- Holds a small forward camera on a quadcopter, tilted by hand.
- Datum: the base plate's top, under the tilt axis; x rearward, y across, in mm.
- Camera housing: 20 wide and 20 high, reaching 8.5 behind the axis, its lower rear edge chamfered by 1. The axis is 12 up and takes an M2 screw from each side.
- Tilt: 7° down to 20° up. The housing's lower rear edge must reach the base plate as the upper stop.
- A spring under each screw head presses inward with 30 N to hold the aim.
- Base plate holes: M2.5 at (14, ±11.5).
- Leads rise through the base plate between x = 10 and 16, within 7 of the middle.
- A circuit board begins at x = 20.5, 6 up.
- Knocks from walls.
- 300 a year.

Three hundred a year won't pay for a mould, and the shape has walls, feet and a cradle in one. I print it in PETG, standing on its feet, so nothing but the small pivot holes needs bridging.

Two cheeks, 2.4 mm thick and 9.5 mm wide, stand 20.2 mm apart, 0.1 mm clear of the housing on each side. They must flex to grip. Free, a cheek would bend 30 x 10.4³ / (3 x 2000 x 10.9) = 0.5 mm under the spring, so it closes the 0.1 mm and presses on the housing. The tops flare by 0.4 mm to let the housing in.

A low cradle joins the cheeks under the housing. It falls to 0.5 mm and stops at x = 1.5, so the housing's rear edge can reach the base plate. Each cheek has a 3 mm foot behind it for the screw. A 4 mm bar ties the feet at x = 16.5 to 20.5, behind the leads and short of the circuit board.

CAD program (OpenSCAD, mm):

```openscad
// Camera bracket. Two cheeks on a cradle, each with a foot behind it; a bar ties the feet.
// The origin lies on the centre plate under the camera's pivot.

$fn = 96;
eps = 0.01;

M25_HOLE = 2.9;
M2_HOLE = 2.4;
CAMERA_X = -39.5;
CAMERA_RISE = 12;
HOOD_W = 20;
CHEEK_T = 2.4;
BRACKET_FOOT_T = 3;
LEAD_IN = 0.4;
BRACKET_CRADLE = [[-6, 2], [-4.5, 1.6], [-1.5, 1.6], [1.5, 0.5]];  // x and height, 0.3 clear of the tilting hood
BRACKET_BAR_X = -21;
BRACKET_BAR_W = 4;
CHEEK_INSIDE = HOOD_W / 2 + 0.1;
CHEEK_OUTSIDE = CHEEK_INSIDE + CHEEK_T;
BRACKET_SCREW_X = -25.5;
BRACKET_SCREW_Y = 11.5;

screw_x = BRACKET_SCREW_X - CAMERA_X;
screw_y = BRACKET_SCREW_Y;
front = -6;
back = 3.5;
top = CAMERA_RISE + 7;
pad = 3.5;

function arc(centre, r, from, to, steps = $fn / 4) =
    [for (i = [0 : steps])
        let (a = from + (to - from) * i / steps)
        centre + r * [cos(a), sin(a)]];

module drill(points, d, top) {
    for (p = points)
        translate([p[0], p[1], -eps])
            cylinder(d = d, h = top + 2 * eps);
}

module rounded_rectangle(size, r) {
    translate([r, r])
        offset(r = r)
            square([size[0] - 2 * r, size[1] - 2 * r]);
}

module cheek() {
    difference() {
        polygon(concat(
            [[front, 0], [screw_x - 3, 0], [screw_x - 3, BRACKET_FOOT_T]],
            arc([back + 6, BRACKET_FOOT_T + 6], 6, 270, 180),
            arc([back - 2, top - 2], 2, 0, 90),
            arc([front + 7, top - 7], 7, 90, 180)
        ));
        translate([0, CAMERA_RISE])
            circle(d = M2_HOLE);
    }
}

// the room for the hood, flared at the top
module hood_room() {
    side = [
        [CHEEK_INSIDE, -eps],
        [CHEEK_INSIDE, top - 3 * LEAD_IN],
        [CHEEK_INSIDE + LEAD_IN, top],
        [CHEEK_INSIDE + LEAD_IN, top + eps]
    ];
    rotate([90, 0, 90])
        linear_extrude(2 * screw_x, center = true)
            polygon(concat(side, [for (i = [len(side) - 1 : -1 : 0]) [-side[i][0], side[i][1]]]));
}

module feet() {
    for (m = [0, 1])
        mirror([0, m]) {
            translate([screw_x, screw_y])
                circle(pad);
            translate([screw_x - 2 * pad, CHEEK_INSIDE])
                rounded_rectangle([2 * pad + 1, screw_y + pad - CHEEK_INSIDE], 1);
        }
    translate([BRACKET_BAR_X - CAMERA_X - BRACKET_BAR_W / 2, -screw_y])
        rounded_rectangle([BRACKET_BAR_W, 2 * screw_y], 1);
}

module cradle() {
    polygon(concat(BRACKET_CRADLE, [[BRACKET_CRADLE[3][0], 0], [front, 0]]));
}

difference() {
    union() {
        difference() {
            rotate([90, 0, 0])
                linear_extrude(2 * CHEEK_OUTSIDE, center = true)
                    cheek();
            hood_room();
        }
        linear_extrude(BRACKET_FOOT_T)
            feet();
        rotate([90, 0, 0])
            linear_extrude(2 * (CHEEK_INSIDE + eps), center = true)
                cradle();
    }
    drill([[screw_x, screw_y], [screw_x, -screw_y]], M25_HOLE, BRACKET_FOOT_T);
}
```
